Four of these hold the rear of a refrigerated cabinet over the deck of a mobile robot.

- Deck: aluminium, 4 mm thick, with an 8.8 mm hole at each place. The cabinet's flat underside lies 11 mm above its top face.
- At two places an M6 screw comes up through the deck into a thread in the cabinet, and clamps with about 5 kN. Its washer, 17 mm across, must lie flat under the deck.
- The other two places get no screw, yet the support must not wander while the robot drives over sills.
- The same part has to serve all four places.
- Each may carry 300 N from the cabinet.
- At the corner places a sheet wall stands 14 mm from the hole's centre.
- Indoors, with an occasional spill.
- Quantity: 40 a year.

One shape can serve with and without a screw if it finds its own place. A spigot of 8.4 mm at the foot drops into the deck's hole and keeps the loose supports where they stand. It is 3 mm long in a 4 mm plate, so it never touches the washer below.

The body is 22 mm across and 11 mm high, which leaves 3 mm to the wall at the corners. Its foot bears on about 285 mm² of deck, so the screw's 5 kN press with 18 MPa, which aluminium takes easily. The 300 N from the cabinet hardly count beside that.

A 7 mm bore lets the M6 screw through and leaves the spigot a wall of 0.7 mm. That is enough, since the spigot only locates. The part is turned and drilled from 6061 bar, with 0.5 mm chamfers on both rims.

The model, in build123d:

```python
"""Rear support."""

from build123d import *

CLEARANCE = 15
BASE_TOP = 166
SHELL_T = 1
PLATE_T = 4
POST_L = 131
FLOOR_Z = CLEARANCE + SHELL_T
FLOOR_TOP = FLOOR_Z + PLATE_T
DECK_Z = FLOOR_TOP + POST_L
DECK_TOP = DECK_Z + PLATE_T
SUPPORT_D = 22
SUPPORT_BORE = 7
SPIGOT_D = 8.4
SPIGOT_L = 3


def turn(*profile, mode=Mode.ADD):
    """Revolves an outline of (radius, z) points about Z."""
    with BuildSketch(Plane.XZ) as half:
        Polygon(*profile, align=None)
    revolve(half.sketch, Axis.Z, mode=mode)


EDGE_BREAK = 0.5


def support_outline(length):
    r, s, c = SUPPORT_D / 2, SPIGOT_D / 2, EDGE_BREAK
    return [(s - 0.3, -SPIGOT_L), (s, 0.3 - SPIGOT_L), (s, 0), (r - c, 0), (r, c), (r, length - c), (r - c, length)]


length = BASE_TOP - DECK_TOP

with BuildPart() as column:
    turn((SUPPORT_BORE / 2, -SPIGOT_L), *support_outline(length), (SUPPORT_BORE / 2, length))

result = column.part
```
